The front edge of a mop cloth has to slide sideways into a rail on the robot and stay there while the cloth drags on the floor. Design the stiff edge that is sewn to the cloth.

Datum: the lower front corner of the rail's section. Inside is a channel, 1.2 to 6.3 mm back and 1.1 to 4 mm up. It opens downward through a slot from 4.2 to 6.3 mm back. The lip ahead of the slot is 1.1 mm thick; the wall behind it ends 1 mm up. The rail is 282 mm long. The bead slides in up to a screw head 0.9 mm beyond the rail's far end, and hook tape on the mop plate keeps the cloth from sliding back out.

The cloth's back lies level with the datum, and its edge begins 8 mm back. Drag is about 6 N, spread over the width. The cloth goes through the washing machine with this part on it. One a robot, 200,000 a year, and more for spare cloths.

One section along the whole edge suits extrusion, cut to length. I choose PP: it takes up hardly any water, stands a warm wash and can be sewn through when thin.

The head is 3.8 mm wide and 2.4 mm high. It overlaps the rail's lip by 2 mm, so the cloth can't drop out, and it keeps at least 0.2 mm of play all round, so it still slides with some grit in the channel.

A 1.5 mm neck passes through the 2.1 mm slot. Below it a flap, 0.7 mm thick, runs back to 14 mm from the datum. It clears the rail's rear wall by 0.3 mm and lies 6 mm over the cloth, which is enough for a seam.

The length is 280 mm, 2 mm less than the rail. Pushed in up to the screw, the bead passes the rail's far end by 0.9 mm and ends 2.9 mm inside the end where it went in, so nothing sticks out there. Spread over that length, 6 N hardly loads the flap.

The part in FreeCAD (millimetres):

```python
"""Cloth bead. Its flap is sewn along the cloth's leading edge; it slides into the rail from the side.

The brief's datum lies at y = 55.5, z = 3; y runs back, z up, and x = 0 is the middle of the rail's length."""

import FreeCAD as App
import Part
from FreeCAD import Vector

RAIL = (55.5, 63, 3, 8)
BEAD_HALF = 140

BEAD_SECTION = [(RAIL[0] + u, RAIL[2] + v) for u, v in ((2.2, 1.3), (4.5, 1.3), (4.5, 0), (14, 0), (14, 0.7), (6, 0.7), (6, 3.7), (2.2, 3.7))]

points = [Vector(-BEAD_HALF, y, z) for y, z in BEAD_SECTION]
bead = Part.Face(Part.makePolygon(points + points[:1])).extrude(Vector(2 * BEAD_HALF, 0, 0))

result = bead
Part.show(result)
```
